- Holds the outer rings of two drive-shaft bearings at their distance, in a tracked carrier's sprocket drive.
- Datum: the inward face of the outboard bearing.
- Bearings: 6208-2RS, 80 mm outside. The other bearing's ring starts 70 mm inboard.
- The spacer may touch the rings only outside 70 mm diameter, to spare the seals.
- Housing: cast aluminium with an 80 mm bore. A lip at one end and a circlip at the other hold the stack.
- A 48 mm shaft collar turns inside.
- Load: allow 2 kN along the axis, from the track's side drag. The spacer stands still.
- Temperature runs from frost to a hot gearbox nearby.
- 200 a year.

Only a plain ring is needed, but its length matters: it sets how the bearings sit between lip and circlip. I turn it from 6061-T6 tube and face it to 70 mm.

Aluminium grows with the aluminium housing. A steel ring would fall behind by about 0.05 mm over 60 degrees, which would add to the play at the circlip.

The outside is 79.8 mm, so the ring slides into the 80 mm bore. The inside is 72 mm, which keeps it off the seals and 12 mm clear of the shaft's collar. The 3.9 mm wall has about 930 mm² of section, so 2 kN gives 2 MPa. All edges have a 0.5 mm chamfer, which helps the ring past the housing's edge.

CAD program (CadQuery, mm):

```python
"""Ring spacer. Between the outer rings of the two drive bearings.

z runs outboard from the middle of the carrier; the datum, the outboard bearing's inward face, is at z = 492.
"""

import cadquery as cq

EDGE = 0.5  # lead-in chamfer
DRIVE_SEAT = 80
DRIVE_BEARING_W = 18
DRIVE_BEARING_Y = (404, 492)
CIRCLIP_BORE = 72

outside = DRIVE_SEAT - 0.2
inside = CIRCLIP_BORE
start = DRIVE_BEARING_Y[0] + DRIVE_BEARING_W
end = DRIVE_BEARING_Y[1]

result = (
    cq.Workplane("XY", origin=(0, 0, start))
    .circle(outside / 2)
    .circle(inside / 2)
    .extrude(end - start)
    .edges("%CIRCLE")
    .chamfer(EDGE)
)
```
